One end of a sonar's electronics tube must be closed against 1 MPa of sea water while three connectors pass through. The tube is anodised aluminium, 70 mm outside. From its end, the bore is 64 mm for 8.5 mm, then, after a short lead-in, a 63 mm sealing bore from 9.9 to 22 mm deep. M3 countersunk screws pass through its wall 5.5 mm from the end, at 0°, 180° and 270°, with 90° upward. The connectors have 1/2-20 UNF studs 12 mm long, with wires behind them, and locking rings of 35, 30 and 25 mm diameter that need finger room.

The cap also carries one end of a chassis of up to 1 kg. The chassis starts 21 mm inside the tube and rests on the axis plane, with a notch 28.1 mm wide below it and two M3 clearance holes 14 mm apart, 9 mm from its end. A vent limits inside pressure to 1 bar. Quantity: 40 a year.

Most of the cap is round, so it is turned from 6061-T6 bar, then milled and hard anodised like the tube.

A 7.5 mm shoulder takes the sea's push straight onto the tube's end. The 21 mm spigot has two grooves for 59 x 2 mm O-rings. Coated, they leave 1.6 mm for the 2 mm cord, a 20% squeeze. The screws lie outboard of the rings, so they can't leak inward. They hold only 312 N at 1 bar inside.

The ports lie on a 43 mm circle at 98°, 226° and 334°. The uneven angles give the largest ring more room, and 6 to 8 mm stays free between all three. Each is threaded 15 mm deep for the 12 mm stud, then drilled through for the wires.

A half-round tongue, 28 mm wide and 18 mm long, carries the chassis on its flat top. It clears the port holes by 1.75 mm, so the wires pass beside it. Two slots in the shoulder take a lever, because greased rings hold tight.

CAD program (CadQuery, mm):

```python
"""Connector cap."""

import math
import cadquery as cq

M3_TAP = 3
M3_DRILL = 2.5
TUBE_D = 70
CAP_FLANGE = 7.5
SEAM = 0.4
ANODISE_T = 0.04
MOUTH_BORE = 64
MOUTH_PLAY = 0.2
SEAL_SPIGOT = 62.88 - ANODISE_T
RING_ROOT = 59.8 - ANODISE_T
MOUTH_L = 8
LEAD_IN = 1.4
SPIGOT_L = 21
RING_GROOVE = 2.7
RING_Z = (12, 16.7)
CAP_SCREW_Z, CAP_SCREW_ANGLES, CAP_TAP_DEPTH, CAP_DRILL_DEPTH = 5.5, (0, 180, 270), 6, 7
PRY_SLOT, PRY_H, PRY_DEPTH, PRY_ANGLE = (11, 8), 2, 2.8, 25  # two opposed slots in the shoulder, to lever the cap out
UNF_1_2 = (12.7, 1.27, 11.5)
PORT_R = 21.5
PORT_DEPTH = 15
PORTS = {"host": (98, UNF_1_2), "receive": (226, UNF_1_2), "transmit": (334, UNF_1_2)}  # 6 to 8 between the three locking rings when mated
LAP_D = 28
LAP_L = 18
LAP_LEAD_IN = 0.5
LAP_SCREW_Y, LAP_TAP_DEPTH, LAP_DRILL_DEPTH = 7, 7.5, 9  # tapped after anodising, so that the chassis' two screws earth the cap


def polar(radius, angle):
    return radius * math.cos(math.radians(angle)), radius * math.sin(math.radians(angle))


def turned(points):
    """The solid of revolution about z of a profile of (radius, z) points."""
    return cq.Workplane("XZ").polyline(points).close().revolve(360, (0, 0, 0), (0, 1, 0))


def drill_hole(d, depth, tap=0, tap_depth=0):
    """A hole from z = 0 down, with the drill's point, and its thread at the major diameter."""
    thread = [(d / 2, -tap_depth), (tap / 2, -tap_depth), (tap / 2, 0)] if tap else [(d / 2, 0)]
    return turned([(0, 0), (0, -depth - 0.3 * d), (d / 2, -depth), *thread])


def radial(angle, radius, z):
    """A place on the side of a piece that is round about z; its own z points outward."""
    return cq.Location((0, 0, 0), (0, 0, 1), angle) * cq.Location((radius, 0, z), (0, 1, 0), 90)


def cap_blank(pry_angle):
    """The shoulder lies on z = 0, the spigot above it."""
    r, pilot, land, root = TUBE_D / 2, (MOUTH_BORE - MOUTH_PLAY) / 2, SEAL_SPIGOT / 2, RING_ROOT / 2
    grooves = [p for z in RING_Z for p in ((land, z), (root, z), (root, z + RING_GROOVE), (land, z + RING_GROOVE))]
    cap = turned([(0, -CAP_FLANGE), (r - 1, -CAP_FLANGE), (r, 1 - CAP_FLANGE), (r, -SEAM), (r - SEAM, 0), (pilot, 0), (pilot, MOUTH_L),
                  (land, MOUTH_L + LEAD_IN), *grooves, (land, SPIGOT_L - 0.7), (land - 0.4, SPIGOT_L), (0, SPIGOT_L)])
    screw = drill_hole(M3_DRILL, CAP_DRILL_DEPTH, M3_TAP, CAP_TAP_DEPTH).val()
    for a in CAP_SCREW_ANGLES:
        cap = cap.cut(screw.moved(radial(a, pilot, CAP_SCREW_Z)))
    pry_slots = (
        cq.Workplane("XY")
        .polarArray(r - PRY_DEPTH + PRY_SLOT[1] / 2, pry_angle, 360, 2)
        .slot2D(*PRY_SLOT, 90)
        .extrude(-PRY_H)
    )
    return cap.cut(pry_slots)


cap = cap_blank(PRY_ANGLE)
for angle, (major, pitch, drill) in PORTS.values():  # the plugs on the connectors' wires pass through them end-on
    port = cq.Workplane("XY", origin=(*polar(PORT_R, angle), -CAP_FLANGE))
    cap = cap.cut(port.circle(major / 2).extrude(PORT_DEPTH))
    cap = cap.cut(port.circle(drill / 2).extrude(CAP_FLANGE + SPIGOT_L + 1))

lap = (
    cq.Workplane("XY", origin=(0, 0, SPIGOT_L))
    .circle(LAP_D / 2)
    .extrude(LAP_L)
    .faces(">Z")
    .chamfer(LAP_LEAD_IN)
    .cut(cq.Workplane("XY", origin=(0, 0, SPIGOT_L)).box(2 * LAP_D, LAP_D, LAP_L, centered=(True, False, False)))
)
cap = cap.union(lap)

lap_screw = drill_hole(M3_DRILL, LAP_DRILL_DEPTH, M3_TAP, LAP_TAP_DEPTH).rotate((0, 0, 0), (1, 0, 0), -90)
for s in (-1, 1):
    cap = cap.cut(lap_screw.translate((s * LAP_SCREW_Y, 0, SPIGOT_L + LAP_L / 2)))

result = cap
```
